Two of these carry the sliding table of a calibration bench on its linear guides, so twelve are made a year. Each rests on two size 25 guide blocks, 84 mm long, whose centres lie 60 mm to either side of the middle; every block has four M6 threads, 8 mm deep, on a 35 × 35 square. The table is a channel, 220 mm wide inside, whose 15 mm web lies 60 mm above the blocks; its countersunk M10 screws come down at x ±18, y ±26 from the middle. The table, with its load about 160 kg, moves at 1 m/s and can run into a damper whose rod meets the end face in the middle, 15 mm above the blocks. The drive can pull with 2 kN. Water drips on it. The table must lift off without undoing the guide blocks.

This is a spacer that must be flat, parallel and solid enough to be struck, so I mill it from a block of 6061-T6, 200 × 90 × 60 mm. It covers both guide blocks and leaves 10 mm to each side of the channel.

Through-screws for the guide blocks would have to be over 60 mm long. Instead, eight 11 mm counterbores go 37 mm down and leave 23 mm under the heads. A standard M6 × 30 then enters the block by 7 mm of its 8 mm thread and can't bottom.

Those screws end up below the top face, so the table comes off without touching them. Its own four M10 threads lie between the counterbores, blind and 22 mm deep.

The end face stays plain and solid in the middle. A run into the damper brings 160 × 1² / 2 = 80 J, and more if the drive still pushes. The damper takes that, and the saddle only passes on its force.

The part in CadQuery (millimetres):

```python
"""Saddle."""

import math
import cadquery as cq


def grid(xs, ys):
    return [(x, y) for x in xs for y in ys]


def pm(*sizes):
    """Each size to either side."""
    return [side * size for size in sizes for side in (-1, 1)]


PITCH = {3: 0.5, 4: 0.7, 5: 0.8, 6: 1, 8: 1.25, 10: 1.5, 12: 1.75, 16: 2, 20: 2.5}  # ISO 261 coarse threads
CLEAR = {3: 3.4, 4: 4.5, 5: 5.5, 6: 6.6, 8: 9, 10: 11, 12: 13.5, 16: 17.5, 20: 22}  # ISO 273 clearance holes
GUIDE_25 = dict(rail_w=23, rail_h=22, pitch=60, m=6, bore=11, bore_h=9, w=48, l=84, h=40, holes=35, thread=8)
PAD_T = 15
BED_W = 200
BED_H = 180
BED_UNDER = 480
BED_TOP = BED_UNDER + BED_H
BENCH_RAIL_X = 60
SADDLE_L = 90
SADDLE_GRIP = 23
SLIDE_WALL = 15
SLIDE_TOP = 790
SADDLE_Z = BED_TOP + PAD_T + GUIDE_25["h"]
SADDLE_H, SADDLE_SCREWS = SLIDE_TOP - SLIDE_WALL - SADDLE_Z, grid(pm(18), pm(26))


def point(d):
    """The height of a 118 degree drill point."""
    return d / 2 / math.tan(math.radians(59))


def tap(m, depth):
    """A blind thread, drilled three pitches deeper; its mouth is at the origin."""
    core, below = m - PITCH[m], depth + 3 * PITCH[m]
    return (
        cq.Workplane("XZ")
        .polyline([
            (0, 0),
            (m / 2, 0),
            (m / 2, -depth),
            (core / 2, -depth),
            (core / 2, -below),
            (0, -below - point(core)),
        ])
        .close()
        .revolve(360, (0, 0), (0, 1))
        .val()
    )


def block_screws(guide, centres):
    return [(x + u, y + v) for x, y in centres for u, v in grid(pm(guide["holes"] / 2), pm(guide["holes"] / 2))]


thread = tap(10, 22)

result = (
    cq.Workplane("XY")
    .box(BED_W, SADDLE_L, SADDLE_H, centered=(True, True, False))
    .faces(">Z")
    .workplane(origin=(0, 0, SADDLE_H))
    .pushPoints(block_screws(GUIDE_25, grid(pm(BENCH_RAIL_X), [0])))
    .cboreHole(CLEAR[6], 11, SADDLE_H - SADDLE_GRIP)
    .faces(">Z")
    .workplane(origin=(0, 0, SADDLE_H))
    .pushPoints(SADDLE_SCREWS)
    .eachpoint(lambda loc: thread.moved(loc), combine="cut")
)
```
